Cables reach a robot's lift carriage through a hanging loop, and a bracket on the carriage must hold the loop's moving leg away from the carriage and then lead the cables back to it. It mounts on a lug 40 mm wide and 22 mm high; from the lug's face and lower edge, a first cable clamp sits against the bracket 33.5 mm out, facing the lug, with M3 screws 28 mm apart at 17 mm height, and a second lies over the bracket at the lug, with its M3 screws 28 mm apart at 5 mm height going on into the lug, which has two more M3 threads 28 mm apart at 15 mm. Each clamp is 37 × 10 mm and 9.5 mm high and is slid in from one side, a fixed wall passes 38 mm from the lug, cables pull with up to 10 N, and 200 brackets are needed a year.

Two parallel seats, 33.5 mm apart and facing each other, suggest a strip bent into a U. I cut it from 2 mm stainless 304 sheet and bend it twice, with a 2 mm inside radius.

One leg lies flat on the lug. The other stands in front of the wall with 2.5 mm to spare. The web joins them at one end only, so the other end stays open for sliding in clamps and screws. Both legs are 22 mm high, like the lug, and the 9.5 mm clamps leave 12.5 mm between them. Toward the web the flat of each leg ends 18 mm from its middle, where the bend begins, but the clamps reach 18.5 mm, so with plain ends they would ride up the bend by 0.06 mm. I have therefore asked the clamps' designer for a 1 mm chamfer along that edge of each clamp's seat. The clamp then touches the leg only up to 17.5 mm from the middle, 0.5 mm short of the bend.

The near leg has clearance holes for two screws of its own and for the second clamp's screws, so four screws hold it. The far leg has M3 threads cut through the sheet, four turns each, which saves nuts in the narrow gap to the wall. The cables' 10 N bends the upright web with 10 × 33.5/161 = 2 MPa and, acting 21 mm beside it, twists it with 3 × 10 × 21/(22 × 2²) = 7 MPa.

CAD program (CadQuery, mm):

```python
"""Loop hanger."""

import cadquery as cq

DECK_Z = 108
DECK_T = 22
CLAMP_W = 10
CLAMP_HOLES = 28
LUG_W, LUG_Y, HANGER_Y, HANGER_T = 40, 70, 103.5, 2  # a lug of the carriage deck, and on it the hanger of the loop's moving leg
MOVING_CLAMP_Z = DECK_Z + DECK_T - CLAMP_W / 2
SIDES = (-1, 1)
CLEAR = {2: 2.4, 2.5: 2.9, 3: 3.4, 4: 4.5, 5: 5.5, 8: 9}
SCREW_D = 3

half, reach = LUG_W / 2, HANGER_Y - LUG_Y
clamp_z = MOVING_CLAMP_Z - DECK_Z

inside = (
    cq.Workplane("XY")
    .box(LUG_W, reach - HANGER_T, DECK_T, centered=False)
    .translate((-half, HANGER_T, 0))
    .edges("|Z and <X")
    .fillet(HANGER_T)
)

# Clearance holes
clearance = (
    cq.Workplane("XZ")
    .pushPoints([(s * CLAMP_HOLES / 2, z) for z in (clamp_z - HANGER_T, CLAMP_W / 2) for s in SIDES])
    .circle(CLEAR[SCREW_D] / 2)
    .extrude(-HANGER_T)
)

# Tapped holes: right through a wall
tapped = (
    cq.Workplane("XZ", origin=(0, reach, 0))
    .pushPoints([(s * CLAMP_HOLES / 2, clamp_z) for s in SIDES])
    .circle(SCREW_D / 2)
    .extrude(-HANGER_T)
)

result = (
    cq.Workplane("XY")
    .box(LUG_W + HANGER_T, reach + HANGER_T, DECK_T, centered=False)
    .translate((-half - HANGER_T, 0, 0))
    .edges("|Z and <X")
    .fillet(2 * HANGER_T)
    .cut(inside)
    .cut(clearance)
    .cut(tapped)
)
```
